Please draw one plate for both ends of a lift carriage. It shuts the carriage's two beams and operates its height switches. The datum is midway between the beams, on their centre line.

The beams are 100 mm square tubes, centred 150 mm above and below. Only 20 mm is free between their ends and the side frame. The switches are 18 mm inductive ones in a fixed upright row in the plate's plane. They face forward, with their faces 182 mm behind the datum, and need steel about 2 mm away. The closest two are 50 mm apart. The final limits must act 20 mm before the carriage reaches their centres.

At one end a valve box, from 10 to 110 mm behind the datum and 325 mm high, is held by M5 screws 38 mm behind it and 70 mm above and below. Its hoses need a 40 mm opening, 45 mm behind. Eighty plates a year.

One flat plate can do all three jobs, so no separate switch flag is needed. It is 4.76 mm S235, laser-cut with its holes and welded across both beam ends. That uses under a quarter of the 20 mm gap.

The plate is 400 mm high, to cover both beams. It runs from the beams' front faces to 115 mm behind the datum, which backs the whole valve box.

A tab in the middle reaches back to 180 mm and passes the switches with a 2 mm gap. It is 40 mm high, so its edge arrives at a limit switch's centre 20 mm early. Centred on one switch, it stays clear of the next one 50 mm away.

The 40 mm hose opening and two 5.5 mm screw holes are cut in both plates, so there is only one part to stock. Corners have 5 mm radii. It is powder coated with the carriage.

The part in FreeCAD (millimetres):

```python
"""End plate. Closes both beams; its tab is the flag for the level switches."""

import FreeCAD as App
import Part
from FreeCAD import Vector

SIDES = (-1, 1)
X = Vector(1, 0, 0)
LUG_T = 4.76
CLEAR = {4: 4.5, 5: 5.5, 6: 6.6, 8: 9, 10: 11, 12: 13.5, 16: 17.5, 24: 25}
CARRIAGE_TUBE = (100, 100, 4)
CARRIAGE_Y = 2660
CARRIAGE_Z = 1100
CARRIAGE_SPAN = 300
CARRIAGE_FRONT = CARRIAGE_Y - CARRIAGE_TUBE[0] / 2
END_PLATE_BACK = 2775
FLAG_BACK = 2840
FLAG_H = 40
HOSE_HOLE = 40
HOSE_HOLE_Y = 2705
VALVE_BOX_SCREWS = [(2698, CARRIAGE_Z + 70 * s) for s in SIDES]


def pierce(shape, points, way, d, reach=20):
    """Holes right through, from points on the middle plane."""
    return shape.cut([Part.makeCylinder(d / 2, 2 * reach, point - way * reach, way) for point in points])


half, back, flag = (CARRIAGE_SPAN + CARRIAGE_TUBE[1]) / 2, END_PLATE_BACK - CARRIAGE_Y, FLAG_BACK - CARRIAGE_Y
upper = [(CARRIAGE_FRONT - CARRIAGE_Y, half), (back, half), (back, FLAG_H / 2), (flag, FLAG_H / 2)]
corners = [Vector(-LUG_T / 2, y, z) for y, z in upper + [(y, -z) for y, z in upper[::-1]]]
plate = Part.Face(Part.makePolygon(corners + corners[:1])).extrude(X * LUG_T)
plate = plate.makeFillet(5, [e for e in plate.Edges if e.BoundBox.XLength > LUG_T / 2])
plate = pierce(plate, [Vector(0, HOSE_HOLE_Y - CARRIAGE_Y, 0)], X, HOSE_HOLE)
plate = pierce(plate, [Vector(0, y - CARRIAGE_Y, z - CARRIAGE_Z) for y, z in VALVE_BOX_SCREWS], X, CLEAR[5])

result = plate
Part.show(result)
```
